Two small servo motors in a robot's forearm each drive a toothed belt. Each motor hangs on a plate like this, by which the belt is tensioned. The datum is the motor's axis, with x along the forearm.

- Motor: 60 mm square flange, pilot 50 mm and 3 mm high, four 4.5 mm holes on a 70 mm circle at 45°. Its M4 screws come from the motor's side and reach 4.5 mm past the flange.
- Forearm: a flat seat 70 mm along x and 90 mm across, with M4 threads 37 mm to each side of x.
- The belt pulls within 17° of x, with up to 250 N.
- The motor must shift 1.5 mm each way along x.
- The pulley, 30 mm across, passes through the plate.
- Closed, dry room; 800 a year.

Tensioning needs only a small slide, so two slots do the work of a tensioner. Each is 4.5 mm wide and lets the plate move 1.5 mm either way under its M4 screw. The screws hold it by friction, which two M4 manage easily against 250 N.

S235 sheet, laser-cut, suits a flat part with slots. At 4.76 mm thick it takes the 4.5 mm of screw that comes through the motor's flange, over six turns, and no tip stands out underneath.

The outline follows the motor's 60 mm square, with an ear on each side for the slots. At 60 x 86 mm it keeps 5 mm to the seat's edge along x, more than the travel. The middle hole is 50.4 mm: it locates the motor's pilot and lets the pulley through. The plate is tumbled and zinc-plated.

The part in CadQuery (millimetres):

```python
"""Motor plate."""

import cadquery as cq

CLEAR = {3: 3.4, 4: 4.5, 5: 5.5, 6: 6.6, 8: 9, 10: 11, 16: 17.5}
ROLL_SERVO_PILOT = 50
ROLL_SERVO_CIRCLE = 70
PLATE_T = 4.76
PLATE_EAR = 37
PLATE_TRAVEL = 1.5
PLATE_R = 6
PLATE = [(24, -24), (24, 24), (2, PLATE_EAR), (-2, PLATE_EAR), (-24, 24), (-24, -24), (-2, -PLATE_EAR), (2, -PLATE_EAR)]
PLATE_TAP = 4

plate = cq.Workplane("XY").polyline(PLATE).close().offset2D(PLATE_R).extrude(PLATE_T)

pilot = cq.Workplane("XY").circle(ROLL_SERVO_PILOT / 2 + 0.2).extrude(PLATE_T)

slots = (
    cq.Workplane("XY")
    .pushPoints([(0, -PLATE_EAR), (0, PLATE_EAR)])
    .slot2D(2 * PLATE_TRAVEL + CLEAR[4], CLEAR[4])
    .extrude(PLATE_T)
)

# motor screws
taps = (
    cq.Workplane("XY")
    .polarArray(ROLL_SERVO_CIRCLE / 2, 45, 360, 4)
    .circle(PLATE_TAP / 2)
    .extrude(PLATE_T)
)

result = plate.cut(pilot).cut(slots).cut(taps)
```
